Each end of a lid's gas spring is held by two of these, which face each other across its eye. The datum is the mounting face, under the middle of the eye. The eye is 6 mm thick and turns on a 6 mm pin, 24 mm off the face; between its head and clip the pin leaves 11.1 mm for the eye and both supports. For each support the face has two M4 threads, 13.5 mm to its side of the middle and 6.5 mm fore and aft. At one end the pair stands in a window of 28 × 40 mm. The spring pushes with about 100 N, and its direction swings in the plane of the eye as the lid opens; over both ends it ranges from nearly square to the face to nearly along it. The place is dry and indoors. A year's production takes 3,200.

A one-piece fork would need two bends close together over a 6.6 mm gap, which is hard to reach with a press-brake tool. Two simple angles make the same fork, and one drawing serves every place.

The spring always pushes in the plane of the upright leg, where sheet is stiff. Each leg takes 50 N on a 24 mm lever; at the foot, 26 × 2 mm gives 225 mm³, so the stress is about 5 MPa. Steel sheet of 2 mm is ample, and with the legs 6.6 mm apart the pin keeps 0.5 mm of play.

The foot ends 19 mm from the middle, inside the window. Its holes are far enough out for the screw heads to clear the bend. The leg narrows toward the pin and is rounded at the top. The part is laser-cut and bent once. The pin's hole is drilled to 6.1 mm, and zinc plating keeps it from rusting.

The model, in build123d:

```python
"""Strut bracket. Two of these, back to back on z = 0, are the fork for an eye of the gas spring."""

from build123d import *

SIDES = (-1, 1)  # left, right
THIN = 2
PIN_D = 6
STRUT_EYE = 6
FORK_W, FORK_H, FORK_FOOT, FORK_HOLES = STRUT_EYE + 0.6, 24, (26, 38), (13, 27)


def across_x(x):
    """Sketch plane at x with (y, z) coordinates; it extrudes toward +x."""
    return Plane.YZ.offset(x)


def across_y(y):
    """Sketch plane at y with (x, z) coordinates; it extrudes toward -y."""
    return Plane.XZ.offset(-y)


def outline(points):
    """A face from corners (u, v) or (u, v, radius)."""
    with BuildSketch() as sketch:
        corners = [p[:2] for p in points]
        turn = sum(a[0] * b[1] - a[1] * b[0] for a, b in zip(corners, corners[1:] + corners[:1]))
        Polygon(*(corners if turn > 0 else corners[::-1]), align=None)
        for u, v, r in (p for p in points if len(p) == 3):
            fillet(sketch.vertices().sort_by_distance((u, v, 0))[0], r)
    return sketch.face()


def prism(plane, points, depth):
    with BuildPart() as part:
        extrude(plane * outline(points), depth, dir=plane.z_dir)
    return part.part


def both_sides(points):
    """The half outline (u, v) and its mirror image in v."""
    return [*points, *((p[0], -p[1], *p[2:]) for p in reversed(points))]


def folded(plane, path, width, t):
    """A bent strip along the middle line path, from the plane over width; its bends have an inside radius of t."""
    points = [Vector(*p) for p in path]
    ways = [(b - a).normalized() for a, b in zip(points, points[1:])]
    edges = []
    for side in SIDES:
        edge = []
        for p, a, b in zip(points, ways[:1] + ways, ways + ways[-1:]):
            q = p + Vector(-a.Y - b.Y, a.X + b.X) * (side * t / 2 / (1 + a.dot(b)))
            turn = a.cross(b).Z * side
            edge.append((q.X, q.Y) if abs(turn) < 1e-9 else (q.X, q.Y, t if turn > 0 else 2 * t))
        edges += edge[::side]
    return prism(plane, edges, width)


def drill(plane, spots, d, depth):
    """Holes from the plane along its normal, in the part that is being built."""
    with Locations(plane), Locations(*spots):
        Cylinder(d / 2, abs(depth), align=(Align.CENTER, Align.CENTER, Align.MIN if depth > 0 else Align.MAX), mode=Mode.SUBTRACT)


def corners(centre, size, edge=0):
    return [(centre[0] + u * (size[0] / 2 - edge), centre[1] + v * (size[1] / 2 - edge)) for u in SIDES for v in SIDES]


t, y, (length, width), top = THIN, FORK_W / 2 + THIN / 2, FORK_FOOT, FORK_H + 7
with BuildPart() as bracket:
    add(folded(across_x(-length / 2), [(width / 2, t / 2), (y, t / 2), (y, top)], length, t))
    add(prism(across_y(width), [(u, z, *r) for z, u, *r in both_sides([(0, length / 2), (10, length / 2), (top, 6, 5)])], width), mode=Mode.INTERSECT)
    drill(Plane.XY, corners((0, 0), FORK_HOLES), 4.5, t)
    drill(across_y(FORK_W / 2), [(0, FORK_H)], PIN_D + 0.1, -t)

result = bracket.part
```
